The filling port of a sealed hydraulic tool holder needs a cover that shows whether anyone has opened it. The port's set screw ends flush with the floor of a round well, 5 mm across and 4.6 mm deep on its axis. The screw's hex socket, 2 mm across flats and 2 mm deep, opens into the well. The well slants, so the lowest side of its mouth lies 2.1 mm down that axis. Nothing may stand out of the mouth. The well sits about 24 mm from the axis of a holder that turns at 20,000 rpm in water-based coolant, and 2,000 holders are made a year.

A cover that can't come off whole is the best witness, so epoxy resin is poured straight into the well. It takes the well's 5 mm diameter, bonds to its wall and keeps coolant off the screw. Left open, the screw's socket would take about 7 mm³ of resin as well, and no key would fit it again. So it's filled flush with wax before the resin is poured.

The layer is 2 mm thick. Its top lies 2.6 mm down the axis, 0.5 mm below the lowest side of the mouth, so the resin doesn't run out while it sets.

Spin is a light load. The cover weighs about 0.05 g, and at 24 mm and 20,000 rpm it pulls with 5 N. The bonded wall has 31 mm², which makes 0.16 MPa.

CAD program (build123d, mm):

```python
"""Tamper cover. z = 0 is the well's floor, and z runs along the well's axis toward its mouth."""

from build123d import *

WELL_D = 5
COVER_T = 2

with BuildPart() as cover:
    with BuildSketch():
        Circle(WELL_D / 2)
    extrude(amount=COVER_T)

result = cover.part
```
